A chain drops from a conveyor's chain box to a reducer's sprocket. Enclose its back, sides and bottom; a separate cover closes the front.

Sizes in mm, from the box's underside and the chain's plane. The 28.6 shaft is 204.4 down and moves 7 up or 12 down to tension the chain. Sprocket and chain measure 101 across. The hub reaches 22 behind the plane and 30 in front; the reducer's 76 seal boss ends 32.9 behind.

The box has two 1/4-20 nuts in the chain's plane, 44.45 either side of the shaft. The strands enter through openings that start 68.5 out. On the reducer, 53 either side, two 5/16 in shoulder screws stand on spacers ending 29.9 behind.

The cover takes two 1/4 in screws a side, 87 and 187 down and 29.1 in front. Crossbars leave 184 each way. On the right, seen from the cover, the motor's 165 flange is nearer: it starts 121 out, is centred 137.7 down, reaches to 22.4 behind the plane and moves with the shaft. Openings: 12 at most. 120 a year.

The reducer moves, so the guard is screwed to the chain box and only guided by the reducer. I fold it as a tray from 2 mm DC01 sheet, lasered and powder-coated yellow.

The back stands 29.9 mm behind the chain, between hub and seal boss. A 36 mm wide upright slot lets the shaft travel 12 mm each way, and the seal boss, 3 mm behind, covers all but 4 mm of it at worst. Two 9.5 mm slots slide on the shoulder screws. They steady the back without locking the chain's adjustment.

The top tab is 130 mm wide, so it fits between the strands. The tray is 278 mm high, which leaves 9 mm under the chain at its lowest setting. It is 163 mm wide at the bottom, and its walls lean outward, as the chain does. The wall on the motor's side leans only 9.5°, which clears the motor's flange by 9 mm.

Holes in the side walls take clinch nuts for the cover, since 2 mm sheet is thin for a thread.

The part in CadQuery (millimetres):

```python
"""Drive guard. A tray: its back lies on z = 0 and is guided on the reducer; its tab, on y = 0, is screwed under the chain box."""

import math
import cadquery as cq

INCH = 25.4
ROLLER_PITCH = 4.5 * INCH
RAIL_TOP = 28.75 * INCH
RAIL_DEPTH = 6 * INCH
RAIL_BOTTOM = RAIL_TOP - RAIL_DEPTH
AXLE_RISE = 3.5 * INCH
HOLE_LINE_Z = RAIL_BOTTOM + AXLE_RISE
SCREW_HOLE = 7.15
CLINCH_HOLE = 8.75
AXLE_FLATS, AXLE_HOLE = 11 / 16 * INCH, 18  # the hole has room for its powder coat
RING_BORE = 17.6
AXLE_Z = HOLE_LINE_Z - (AXLE_HOLE - AXLE_FLATS) / 2  # each axle rests on the lower flats of its holes
ROLLER_Z = AXLE_Z - (RING_BORE - AXLE_FLATS) / 2  # and its bearings rest on it
CHAIN_PITCH = INCH / 2
TEETH = 22
OUTER_ROW = 1.5 * INCH
DRIVE_LINKS = 78
DRIVE_RUN = ((DRIVE_LINKS - TEETH) * CHAIN_PITCH - ROLLER_PITCH) / 2
DRIVE_DROP = math.sqrt(DRIVE_RUN**2 - (ROLLER_PITCH / 2) ** 2)
OUTPUT_Z = ROLLER_Z - DRIVE_DROP
COVER_BOLT_CIRCLE = 106
TRAY_T, TRAY_DEPTH, TRAY_H, TRAY_BOTTOM_W = 2, 68, 278, 163
TRAY_LEANS = {-1: 19.5, 1: 9.5}  # near and far wall, degrees from upright
TRAY_TAB_W, TRAY_TAB_DEPTH, TRAY_TAB_HOLES = 130, 42, 3.5 * INCH
SHAFT_SLOT_W, TAKE_UP = 36, 12
TRAY_SLOT_W = 9.5
TRAY_BOLT_YS = (-COVER_BOLT_CIRCLE / 2, COVER_BOLT_CIRCLE / 2)
TRAY_RELIEF = TRAY_T / 2  # radius at the ends of its bends
LID_SCREW_DROPS, LID_SCREW_INSET = (87, 187), 9


def tray_wall(side, drop, out=0):
    """A point of the near (-1) or far (1) wall's outside, drop below the frame, moved out by that much."""
    lean = math.radians(TRAY_LEANS[side])
    return cq.Vector(side * (TRAY_BOTTOM_W / 2 + (TRAY_H - drop) * math.tan(lean) + out / math.cos(lean)), -drop, 0)


def tray_normal(side):
    lean = math.radians(TRAY_LEANS[side])
    return cq.Vector(side * math.cos(lean), -math.sin(lean), 0)


def tray_outline(top, bottom, out):
    """The flat between the bends, anticlockwise from its upper near corner."""
    return [tray_wall(-1, top, out), tray_wall(-1, bottom, out), tray_wall(1, bottom, out), tray_wall(1, top, out)]


def folded_wall(a, b, height):
    """A wall bent up along the edge a to b of an anticlockwise flat whose outside lies on z = 0. Inside radius TRAY_T."""
    t = TRAY_T
    along = (b - a).normalized()
    inward = cq.Vector(0, 0, 1).cross(along)
    inner, outer = (2 * t - r * math.sqrt(0.5) for r in (t, 2 * t))  # middles of the bend's arcs
    return (
        cq.Workplane(cq.Plane(a - inward * (2 * t), inward, along))
        .moveTo(2 * t, 0)
        .lineTo(2 * t, t)
        .threePointArc((inner, inner), (t, 2 * t))
        .lineTo(t, height)
        .lineTo(0, height)
        .lineTo(0, 2 * t)
        .threePointArc((outer, outer), (2 * t, 0))
        .close()
        .extrude((b - a).Length)
    )


bend = 2 * TRAY_T
flat = tray_outline(bend, TRAY_H - bend, -bend)
slot_y = OUTPUT_Z - RAIL_BOTTOM
tray = (
    cq.Workplane("XY")
    .polyline([(p.x, p.y) for p in flat])
    .close()
    .extrude(TRAY_T)
    .cut(
        cq.Workplane("XY")
        .center(0, slot_y)
        .slot2D(2 * TAKE_UP + SHAFT_SLOT_W, SHAFT_SLOT_W, 90)
        .extrude(TRAY_T)
    )
    .cut(
        cq.Workplane("XY")
        .pushPoints([(y, slot_y) for y in TRAY_BOLT_YS])
        .slot2D(2 * TAKE_UP + TRAY_SLOT_W, TRAY_SLOT_W, 90)
        .extrude(TRAY_T)
    )
    .cut(
        cq.Workplane("XY")
        .pushPoints([(p.x, p.y) for p in flat])
        .circle(TRAY_RELIEF)
        .extrude(TRAY_T)
    )
)

for a, b in zip(flat, flat[1:]):
    relief = (b - a).normalized() * TRAY_RELIEF
    tray = tray.union(folded_wall(a + relief, b - relief, TRAY_DEPTH))
tray = tray.union(
    folded_wall(cq.Vector(TRAY_TAB_W / 2, -bend, 0), cq.Vector(-TRAY_TAB_W / 2, -bend, 0), TRAY_TAB_DEPTH)
)

tab_holes = [(k * TRAY_TAB_HOLES / 2, TRAY_DEPTH - OUTER_ROW) for k in (-1, 1)]
tray = tray.cut(cq.Workplane("XZ").pushPoints(tab_holes).circle(SCREW_HOLE / 2).extrude(bend))

for side in (-1, 1):
    for drop in LID_SCREW_DROPS:
        place = tray_wall(side, drop) + cq.Vector(0, 0, TRAY_DEPTH - LID_SCREW_INSET)
        tray = tray.cut(
            cq.Workplane(cq.Plane(place, cq.Vector(0, 0, 1), tray_normal(side)))
            .circle(CLINCH_HOLE / 2)
            .extrude(-bend)
        )

result = tray
```
